The shaft of a servo motor, 500 a year, carries 4.5 N m at peak, with 605 N across and 205 N along at a 16 mm pinion 23.5 mm ahead of the mounting face. Measured back from that face it receives the pinion's shank (1:10 taper, 13 mm at 0, 22 mm long, then a 9 mm hexagon 5 mm long and an M5 screw), a 17 x 40 x 12 bearing from 5 mm behind a circlip, a brake with a 23 mm bore, a keyed brake hub of 22 mm bore from 39.2 to 50.2 mm, and a magnet sleeve of 17 mm bore from 64 to 134 mm with a 3 mm ring at each end. Then come a 12 x 28 x 8 bearing from 154 mm and a keyed resolver rotor of 9.52 mm bore from 166 to 182 mm, under an M4 screw.

Parts have to go on from both ends, so the shaft is thickest at 24 mm, just behind the brake hub, and steps down each way. It is turned from 42CrMo4, hardened and tempered, and ground on its seats and taper.

The nose is hollow for the pinion: taper, broached hexagon, then the M5 thread. Under the circlip groove 1.8 mm of wall remains. Bending there is at most (605 × 28 + 205 × 8) / 267 = 70 MPa before the notch effect, so this is the section to fatigue test.

A 21.2 mm collar stops the front bearing and passes the brake's bore. The sleeve's seat is relieved to 13.5 mm in the middle, so only 12 mm at each end is ground to fit. The two keyways lie opposite each other for balance. The tail ends 0.5 mm short of the resolver's face, so that the M4 screw clamps the rotor and not the shaft.

The model, in FreeCAD:

```python
"""Shaft."""

import math

import FreeCAD as App
import Part
from FreeCAD import Vector

TAP_DRILL = {3: 2.5, 4: 3.3, 5: 4.2}
SEAL_D = 13
FRONT_BEARING = (17, 40, 12, 24.4)  # 6203 C3, the locating bearing: bore, outside, width, over the inner ring
FRONT_BEARING_Z = 5
CIRCLIP_GROOVE_D = 16.2
CIRCLIP_GROOVE_W = 1.1
BRAKE_Z = FRONT_BEARING_Z + FRONT_BEARING[2]
BRAKE_BODY_L = 18
BRAKE_GAP = 0.2
ARMATURE_T = 3.5
POLE_Z = BRAKE_Z + BRAKE_BODY_L
ARMATURE_Z = POLE_Z + BRAKE_GAP
DISC_Z = ARMATURE_Z + ARMATURE_T
HUB_Z = DISC_Z + 0.5
HUB_L = 11
HUB_BORE = 22
STACK_Z, SHEET_T, SHEETS = 64, 0.35, 200
STACK_L = round(SHEETS * SHEET_T, 2)
SLEEVE_BORE = 17
RING_L = 3
HUB_KEY, RESOLVER_KEY = (4, 10, 2.5, 1.8), (2, 10, 1.2, 1)  # DIN 6885: width, length, in shaft, in hub
RESOLVER_KEY_ANGLE = 180  # opposite the hub's key, for balance
REAR_BEARING = (12, 28, 8, 17.1)
REAR_BEARING_Z = 154
RESOLVER_Z = 166
RESOLVER_L = 16
RESOLVER_BORE = 9.52
TAPER, TAPER_Z, TAPER_L, TAPER_FIT = 0.1, 0, 22, 0.01
DRIVE_AF, DRIVE_L, DRIVE_PLAY = 9, 5, 0.1  # the hexagon at its end drives even if the screw is slack
SOCKET_END_Z = TAPER_Z + TAPER_L + 1
DRIVE_END_Z = TAPER_Z + TAPER_L + DRIVE_L
DRIVE_PILOT, BROACH_Z, PILOT_END_Z = 9.2, DRIVE_END_Z + 0.5, DRIVE_END_Z + 2
NOSE_Z, NOSE_TAP, NOSE_DRILL = 2, 36, 38.5
TAIL_Z, TAIL_TAP, TAIL_DRILL = RESOLVER_Z + RESOLVER_L - 0.5, 9, 11.5  # short of the resolver's face, so that the end screw clamps it
BEARING_FIT, HUB_FIT, SLEEVE_FIT, RESOLVER_PLAY = 0.01, 0.035, 0.04, 0.02  # the seats' upper limits; the hub's is p6, the sleeve's s6
SHAFT_CHAMFER, RELIEF_W, RELIEF_DEPTH = 0.3, 1.1, 0.2
SHAFT_STEPS = {
    "front bearing": (BRAKE_Z, FRONT_BEARING[0] + BEARING_FIT),
    "collar": (HUB_Z, 21.2),
    "hub": (HUB_Z + HUB_L, HUB_BORE + HUB_FIT),
    "shoulder": (HUB_Z + HUB_L + 2.5, 24),
    "stop": (STACK_Z - RING_L, 20),
    "rotor": (STACK_Z + STACK_L + RING_L + 1, SLEEVE_BORE + SLEEVE_FIT),
    "neck": (REAR_BEARING_Z, 14.8),
    "rear bearing": (RESOLVER_Z, REAR_BEARING[0] + BEARING_FIT),
    "resolver": (TAIL_Z, RESOLVER_BORE - RESOLVER_PLAY),
}
SHAFT_GROOVES = [  # from, width, diameter
    (FRONT_BEARING_Z - CIRCLIP_GROOVE_W, CIRCLIP_GROOVE_W, CIRCLIP_GROOVE_D),
    (BRAKE_Z - RELIEF_W, RELIEF_W, FRONT_BEARING[0] - 2 * RELIEF_DEPTH),
    (HUB_Z + HUB_L - RELIEF_W, RELIEF_W, HUB_BORE - 2 * RELIEF_DEPTH),
    (STACK_Z - RING_L, RELIEF_W, SLEEVE_BORE - 2 * RELIEF_DEPTH),
    (REAR_BEARING_Z, RELIEF_W, REAR_BEARING[0] - 2 * RELIEF_DEPTH),
]
KEYWAYS = [  # middle, key, diameter of the seat, angle
    (HUB_Z + HUB_L / 2, HUB_KEY, HUB_BORE, 0),
    (RESOLVER_Z + RESOLVER_L / 2, RESOLVER_KEY, RESOLVER_BORE, RESOLVER_KEY_ANGLE),
]
CENTRE_D = 4.6
WAIST_D, WAIST_RAMP, SLEEVE_SEAT_L = 13.5, 4, 12  # the rotor's sleeve sits on both its ends


def turned(points):
    """A closed outline of (diameter, z) points, revolved about z."""
    outline = [Vector(d / 2, 0, z) for d, z in points]
    face = Part.Face(Part.makePolygon(outline + outline[:1]))
    return face.revolve(Vector(0, 0, 0), Vector(0, 0, 1), 360)


def drill_point(d):
    return d / 2 * math.tan(math.radians(20))


def tapped_holes(spots, z, way, size, tap, drill):
    """Blind threads, plain at the major diameter, from the face at z toward way (1 or -1)."""
    core = TAP_DRILL[size]
    hole = turned([(0, 0), (size, 0), (size, way * tap), (core, way * tap), (core, way * drill), (0, way * (drill + drill_point(core)))])
    return [hole.translated(Vector(x, y, z)) for x, y in spots]


def shaft_spans():
    """For each step of the shaft, its (diameter, z) points from nose to tail, with its chamfers."""
    steps = list(SHAFT_STEPS.values())
    spans, start, edge = {}, NOSE_Z, SHAFT_CHAMFER
    for k, (name, (end, d)) in enumerate(SHAFT_STEPS.items()):
        rises = k == 0 or steps[k - 1][1] < d
        falls = k == len(steps) - 1 or steps[k + 1][1] < d
        spans[name] = [(d - 2 * edge, start), (d, start + edge)] if rises else [(d, start)]
        spans[name] += [(d, end - edge), (d - 2 * edge, end)] if falls else [(d, end)]
        start = end
    return spans


def taper_d(z):
    """The diameter of the pinion's taper at a station."""
    return SEAL_D - TAPER * (z - TAPER_Z)


def socket_points():
    """(diameter, z) down the taper socket in the shaft's nose; its mouth is a 60 degree centre."""
    mouth = NOSE_Z + 2 * SHAFT_CHAMFER
    return [(taper_d(mouth) + 2 * SHAFT_CHAMFER + 0.1, NOSE_Z), *[(taper_d(z) - TAPER_FIT, z) for z in (mouth, SOCKET_END_Z)], (DRIVE_PILOT, SOCKET_END_Z)]


def waist_points():
    """(diameter, z) along the relief between the sleeve's two seats."""
    seat, start, end = SHAFT_STEPS["rotor"][1], STACK_Z + SLEEVE_SEAT_L, STACK_Z + STACK_L - SLEEVE_SEAT_L
    return [(seat, start), (WAIST_D, start + WAIST_RAMP), (WAIST_D, end - WAIST_RAMP), (seat, end)]


def keyway(middle, key, seat, angle):
    """The round-ended slot for a key, turned about z to its angle."""
    width, length, depth, _ = key
    x, r = seat / 2 - depth, width / 2
    low, high = middle - length / 2 + r, middle + length / 2 - r
    a, b, c, d = Vector(x, -r, low), Vector(x, r, low), Vector(x, r, high), Vector(x, -r, high)
    outline = Part.Wire([
        Part.Arc(a, Vector(x, 0, low - r), b).toShape(),
        Part.LineSegment(b, c).toShape(),
        Part.Arc(c, Vector(x, 0, high + r), d).toShape(),
        Part.LineSegment(d, a).toShape(),
    ])
    slot = Part.Face(outline).extrude(Vector(width, 0, 0))
    return slot.rotated(Vector(0, 0, 0), Vector(0, 0, 1), angle)


shaft = turned([(0, NOSE_Z), *sum(shaft_spans().values(), []), (0, TAIL_Z)])
shaft = shaft.cut(turned(waist_points()))
for start, width, d in SHAFT_GROOVES:
    shaft = shaft.cut(turned([(d, start), (d + 2, start), (d + 2, start + width), (d, start + width)]))
for middle, key, seat, angle in KEYWAYS:
    shaft = shaft.cut(keyway(middle, key, seat, angle))
shaft = shaft.cut(turned([(0, NOSE_Z), *socket_points(), (DRIVE_PILOT, PILOT_END_Z), (0, PILOT_END_Z + drill_point(DRIVE_PILOT))]))

corner_r = (DRIVE_AF + DRIVE_PLAY) / 2 / math.cos(math.radians(30))
corners = [Vector(corner_r * math.cos(math.radians(60 * k)), corner_r * math.sin(math.radians(60 * k)), SOCKET_END_Z) for k in range(6)]
hexagon = Part.Face(Part.makePolygon(corners + corners[:1]))
shaft = shaft.cut(hexagon.extrude(Vector(0, 0, BROACH_Z - SOCKET_END_Z)))

for hole in tapped_holes([(0, 0)], NOSE_Z, 1, 5, NOSE_TAP, NOSE_DRILL) + tapped_holes([(0, 0)], TAIL_Z, -1, 4, TAIL_TAP, TAIL_DRILL):
    shaft = shaft.cut(hole)
shaft = shaft.cut(turned([(0, TAIL_Z), (CENTRE_D, TAIL_Z), (0, TAIL_Z - CENTRE_D / 2 / math.tan(math.radians(30)))]))  # 60 degree centre

result = shaft.removeSplitter()
Part.show(result)
```
